Warm air from a robot vacuum's 65 W blower has to reach a grille in the robot's side wall. The blower's outlet is a rectangular spout, 15 mm wide and 22 mm high with 2 mm corners, and the last 12 mm of it are free. Seen from the centre of the spout's end, the wall lies 89 mm ahead and curves away to 115 mm toward the robot's front. At this height its slots begin level with the spout's axis and extend about 65 mm toward the robot's front. A water tank stands 9.7 mm from the axis on the other side. On the front side the blower's intake duct stands 10 mm from the axis, and stops 4 mm short of the spout's end. The blower hums as it runs, and the connection must not pass this on to the shell. 30,000 robots are built a year, each with one.

A soft tube keeps the blower's hum away from the shell and needs no clip, if it stretches over the spout. Silicone does this and stands the warm air; it is compression moulded.

The inside is 14.4 × 21.4 mm, 0.6 mm less than the spout each way, so the sleeve grips all round. With a wall of 1.5 mm it is 18 mm wide where the spout stretches it, and passes the tank with 0.7 mm to spare and the intake duct with 1 mm.

The first 22 mm run straight: 12 mm on the spout and 10 mm beyond. Then the sleeve bears off by 8.5° toward the front, 11 mm over a run of 74 mm. Straight on, half of its mouth would face the closed wall beside the slots.

It ends 84 mm beyond the spout, at least 6 mm short of the wall, so it never rubs there. The price is that some air can stray into the body before it finds the grille.

The model, in OpenSCAD:

```openscad
// Exhaust sleeve. Stretches over the blower's outlet and bears off toward the grille.
//
// The origin is on the spout's axis, 12 mm behind the spout's end; z points to the wall, x to the robot's front, y up.

$fn = 96;

OUTLET_W = 15;
OUTLET_H = 22;

neck = 22;
run = [11, 0, 74];
eps = 0.01;

module section(grow) {
    r = 2 + grow / 2;
    offset(r = r)
        square([OUTLET_W + grow - 2 * r, OUTLET_H + grow - 2 * r], center = true);
}

// Straight neck, then a run that leans along x; both ends extend by over.
module duct(grow, over = 0) {
    translate([0, 0, -over])
        linear_extrude(height = neck + over)
            section(grow);
    translate([0, 0, neck])
        multmatrix([
            [1, 0, run[0] / run[2], 0],
            [0, 1, run[1] / run[2], 0],
            [0, 0, 1, 0],
            [0, 0, 0, 1]
        ])
            linear_extrude(height = run[2] + over)
                section(grow);
}

difference() {
    duct(2.4);
    duct(-0.6, eps);
}
```
